- Holds two servo drive boards upright beside a robot's lift, takes their heat, and gives the rear cover a fixing point.
- Datum: the line between two M5 threads in the frame, 112 mm apart, on bosses 14 mm across. They can be reached from above only.
- Boards: 134 × 66 mm each, with holes on 124 × 56, facing outboard. Their backs must lie 5.5 mm off the metal, with a soft heat pad between.
- Cover screw, M5, from above: it seats 161 mm above the bosses, 65 mm outboard of the datum line and 34 mm to the rear of its middle.
- One tray stands on the left of the robot and one on the right, turned half round.
- Inboard of the tray the lift's skirt rides up and down, from 111 mm above the bosses upward, and reaches 6 mm outboard of the datum line. It is fitted after the tray.
- Indoor use, with the vibration of small castors on concrete.
- The yearly need is 6,000.

Two flat boards, a heat path and a fixing point above them suit one bent sheet. Aluminium 5052-H32, 2.5 mm thick, spreads the heat and bends cleanly at a 2.5 mm radius. Laser cutting needs no tool of its own.

The section is a Z. A foot turns inboard, away from the boards, so that a key reaches its two screws from above. The wall rises beside it. The top flange turns outboard over the boards and reaches past the cover's screw.

At 161 mm high, the wall takes the two boards one above the other, with their middles 51 and 120 mm up; the upper one ends 5.5 mm under the flange. Eight holes of 4.2 mm take pressed-in stand-offs.

Turned half round, a tray would have its cover screw at the wrong end. The flange therefore has two holes for a clinch nut, 34 mm either side of the middle, and one part serves both sides.

The part in build123d (millimetres):

```python
"""Drive tray, as it stands on the robot's left.

x counts outboard from the robot's middle, y to the rear from the tray's middle, and z up from the floor.
The datum line through the two frame threads lies at x = 193, z = 38.
"""

import collections
import math
from build123d import *

SIDES = (1, -1)


def corners(x, y, about=(0, 0)):
    return [(about[0] + s * x, about[1] + t * y) for t in SIDES for s in SIDES]


PITCH = {3: 0.5, 4: 0.7, 5: 0.8, 6: 1, 8: 1.25, 10: 1.5, 12: 1.75, 16: 2}
TAP_DRILL = {3: 2.5, 4: 3.3, 5: 4.2, 6: 5, 8: 6.8, 10: 8.5, 12: 10.2, 16: 14}
CLEAR = {3: 3.4, 4: 4.5, 5: 5.5, 6: 6.6, 8: 9, 10: 10.5}
RUN_OUT = 3  # pitches of drilled hole under a blind thread
GAP = 0.5
UNIT_Z = 124
LOW_BOSS_Z = 38
DRIVE_HOLES = (62, 28)
DRIVE_BOARD_Z = (89, 158)
SHEET, SHEET_R = 2.5, 2.5  # bent brackets and their inside radius
TRAY_X, TRAY_Y, TRAY_L = 206, 176, 136  # the drive trays' inner face, middle and length
TRAY_FOOT, TRAY_TOP = 21, 62
TRAY_SCREWS = [(TRAY_X - 13, TRAY_Y + s * 56) for s in SIDES]
TRAY_NUTS = (258, 34)  # x and y of the two holes in its top
ROOF_POST = 75
ROOF_SEAT = UNIT_Z + ROOF_POST
HIGH = (Align.CENTER, Align.CENTER, Align.MAX)
UP, DOWN = (0, 0, 1), (0, 0, -1)


def prism(sketch, start, end, plane=Plane.XY, draft=0):
    """A sketch drawn out from one offset of a plane to another, narrowing by the draft."""
    with BuildPart() as body:
        extrude(plane.offset(start) * sketch, amount=abs(end - start), dir=plane.z_dir * math.copysign(1, end - start), taper=draft)
    return body.part


def outline(points, radius=0):
    """A polygon, with its corners rounded."""
    with BuildSketch() as sketch:
        with BuildLine():
            Polyline(*points, close=True)
        make_face()
        if radius:
            fillet(sketch.vertices(), radius)
    return sketch.sketch


Holes = collections.namedtuple("Holes", "kind d depth places way pitch lead", defaults=[DOWN, None, 0])


def at_side(places, x):
    return [(x, y, z) for y, z in places]


def drill(*patterns):
    """Cuts patterns of holes in the piece that is being built."""
    for holes in patterns:
        with Locations(*[Plane(at, z_dir=-Vector(holes.way)).offset(GAP) for at in holes.places]):
            Cylinder(holes.d / 2, holes.depth + GAP, align=HIGH, mode=Mode.SUBTRACT)
            if holes.kind == "tap":
                Cylinder(TAP_DRILL[holes.d] / 2, holes.depth + GAP + RUN_OUT * PITCH[holes.d], align=HIGH, mode=Mode.SUBTRACT)
            if holes.lead:
                Cone(holes.d / 2 - GAP, holes.d / 2 + holes.lead + GAP, holes.lead + 2 * GAP, align=HIGH, mode=Mode.SUBTRACT)


def bent_section(path):
    """The section of a strip that is bent along the corners of its middle line."""
    path = [Vector(*point) for point in path]
    ways = [(b - a).normalized() for a, b in zip(path, path[1:])]
    sides = [Vector(-way.Y, way.X) for way in ways]
    mitres = [sides[0], *[(a + b) / (1 + a.dot(b)) for a, b in zip(sides, sides[1:])], sides[-1]]
    with BuildSketch() as sketch:
        add(outline([p + m * SHEET / 2 for p, m in zip(path, mitres)] + [p - m * SHEET / 2 for p, m in zip(path, mitres)][::-1]))
        for k in range(1, len(path) - 1):
            inward = math.copysign(SHEET / 2, ways[k - 1].cross(ways[k]).Z)
            for s, r in ((1, SHEET_R), (-1, SHEET_R + SHEET)):
                fillet(sketch.vertices().sort_by_distance(path[k] + mitres[k] * s * inward)[0], r)
    return sketch.sketch


CLINCH_HOLE, STANDOFF_D = 6.4, 4.2
FOOT_LINE = LOW_BOSS_Z + SHEET / 2
TRAY_PATH = [(TRAY_X - TRAY_FOOT, FOOT_LINE), (TRAY_X + SHEET / 2, FOOT_LINE), (TRAY_X + SHEET / 2, ROOF_SEAT - SHEET / 2), (TRAY_X + TRAY_TOP, ROOF_SEAT - SHEET / 2)]
TRAY_STANDOFFS = [at for z in DRIVE_BOARD_Z for at in corners(*DRIVE_HOLES, (0, z))]
TRAY_HOLES = [Holes("drill", CLEAR[5], SHEET, [(x, y - TRAY_Y, LOW_BOSS_Z) for x, y in TRAY_SCREWS], UP),
              Holes("drill", CLINCH_HOLE, SHEET, [(TRAY_NUTS[0], s * TRAY_NUTS[1], ROOF_SEAT) for s in SIDES]),
              Holes("drill", STANDOFF_D, SHEET, at_side(TRAY_STANDOFFS, TRAY_X), (1, 0, 0))]

with BuildPart() as tray:
    add(prism(bent_section(TRAY_PATH), -TRAY_L / 2, TRAY_L / 2, Plane.XZ))
    drill(*TRAY_HOLES)

result = tray.part
```
